Inside a robot joint, a bundle of wires 3.2 mm thick comes up the hollow axis, turns over to a circuit board, and another leaves the board for the next joint. Both need an anchor, because the joint twists the first by a full turn either way.

Measured from the joint's axis and the mounting face:
- Two M3 studs at x = 16.5, y = ±28.6 mm; spacers clamp the part there.
- The first bundle must stay centred on the axis. The second passes the board's straight edge at x = 42, on its outside.
- A soft sleeve, 0.8 mm thick, goes between metal and wires at each tie.
- The cap's ceiling is 21.9 mm up; the wires need 8 mm above the anchor to turn over.
- Three per arm, 3,000 a year.

Two ties, 40 mm apart, and two studs make a cross. A single strip of 1.5 mm aluminium 5052 does it: laser cut, with one tab bent up at each end.

The first tab's outer face lies at x = 2.4 mm, which is half the bundle plus the sleeve, so the wires run on the axis and twist without being dragged sideways. The other tab's outer face is at x = 42, in line with the board's edge.

The tabs are 13 mm high. That leaves 8.9 mm under the cap for the wires' 8 mm loop, and puts the tie high, which lengthens the twisting stretch. They are 6 mm wide, to suit a small cable tie. The crossbar is 7 mm wide with two 3.4 mm holes for the studs. Bends have a 1.5 mm inner radius, equal to the sheet.

The model, in CadQuery:

```python
"""Large cable bracket."""

import math
import cadquery as cq

CLEARANCE = {2.5: 2.9, 3: 3.4, 4: 4.5, 6: 6.6, 8: 9}
pillar_r, tab = 33, 13
board_flat = 42
PILLAR_ANGLES = (60, 180, 300)
BRACKET_T, BRACKET_W, BRACKET_BEND = 1.5, 6, 1.5
BUNDLE = 3.2
PAD_WALL = 0.8


def polar(r, angle):
    return r * math.cos(math.radians(angle)), r * math.sin(math.radians(angle))


def bracket_tabs(board_flat):
    """Outer faces of the bracket's two tabs: the wires from the tube are tied to one, those to the neck to the other."""
    return BUNDLE / 2 + PAD_WALL, board_flat


inner, outer = bracket_tabs(board_flat)
middle = (inner + outer) / 2
x, y = polar(pillar_r, PILLAR_ANGLES[0])

channel = (
    cq.Workplane("XY", origin=(middle, 0, BRACKET_T))
    .box(outer - inner - 2 * BRACKET_T, BRACKET_W, tab, centered=(True, True, False))
    .edges("|Y and <Z")
    .fillet(BRACKET_BEND)
)
foot = (
    cq.Workplane("XY", origin=(x, 0, 0))
    .slot2D(2 * y + BRACKET_W + 1, BRACKET_W + 1, 90)
    .pushPoints([(0, y), (0, -y)])
    .circle(CLEARANCE[3] / 2)
    .extrude(BRACKET_T)
)
bracket = (
    cq.Workplane("XY", origin=(middle, 0, 0))
    .box(outer - inner, BRACKET_W, tab, centered=(True, True, False))
    .edges("|Y and <Z")
    .fillet(BRACKET_BEND + BRACKET_T)
    .cut(channel)
    .union(foot)
)

result = bracket
```
